- Job: backs the polyurethane buffer that ends the waist rotation of a painting robot, inside its welded steel base.
- Datum: upper face of the base's foot plate. The underside of the base's top plate is 127 mm above it. Both plates are mild steel and can carry load.
- Buffer: 50 mm diameter, 75 mm long, with its axis horizontal and 101 mm above the datum. It has an M12 stud, 14 mm long, on its back.
- Load: the buffer takes up to 240 J. Over about half its length, with force rising steadily, that peaks near 13 kN; design for 15 kN along the buffer's axis.
- Dry, dusty interior.
- 120 a year.

The load acts near the top plate, so a lug standing on the foot plate alone would be a 101 mm lever. I let it span the whole 127 mm and weld it to both plates. At the top plate the fillet must stay off the face that takes the buffer, and run along the other faces: the buffer's edge comes within 1 mm of that plate, and a fillet there would hold it off the lug.

It is a plain block of S235, laser-cut from 20 mm plate, which welds readily to its neighbours. The 50 mm width backs the buffer's full diameter. A tapped M12 hole takes the stud directly, and 20 mm leaves room for all 14 mm of it.

The hole is also the weakest section. Treated as simply supported, the lug sees 15,000 × 101 × 26 / 127 = 310 N m. The remaining 38 × 20 mm section has a modulus of 2,530 mm³, so the stress is 122 MPa, about half of yield.

The part in build123d (millimetres):

```python
"""Buffer lug. Stands between foot plate and top plate. Drawn lying on its back: y = 0 is the foot plate's upper face, y runs up, and z runs toward the buffer."""

from types import SimpleNamespace as Sizes
from build123d import *

FOOT = Sizes(side=600, thick=20, corner=35, anchors=500, anchor_d=18, dowels=[(-130, -255), (130, -255)], dowel_d=12)
BOX = Sizes(side=400, top=165, plate=15, toe=275, toe_height=6, crown=210, slot_play=0.6)
SEAT_PLATE = 18
WALL_HEIGHT = BOX.top - SEAT_PLATE - FOOT.thick
WAIST_BUFFER = Sizes(d=50, high=75, radius=138, z=121, lug=20, stud=12, stud_long=14)
BASED = (Align.CENTER, Align.CENTER, Align.MIN)
SUNK = (Align.CENTER, Align.CENTER, Align.MAX)


def on_top(points, z):
    """Mouths of holes in a face that looks up. A mouth's z points out of the metal, as a screw's does."""
    return [Pos(x, y, z) for x, y in points]


def drilled(mouths, d, depth):
    with Locations(*mouths):
        Cylinder(d / 2, depth, align=SUNK, mode=Mode.SUBTRACT)


def block(wide, deep, start, end, at=(0, 0), mode=Mode.ADD):
    with Locations((*at, start)):
        Box(wide, deep, end - start, align=BASED, mode=mode)


LUG_MOUTH = on_top([(0, WAIST_BUFFER.z - FOOT.thick)], WAIST_BUFFER.lug)

with BuildPart() as lug:
    block(WAIST_BUFFER.d, WALL_HEIGHT, 0, WAIST_BUFFER.lug, (0, WALL_HEIGHT / 2))
    drilled(LUG_MOUTH, WAIST_BUFFER.stud, WAIST_BUFFER.lug)

result = lug.part
```
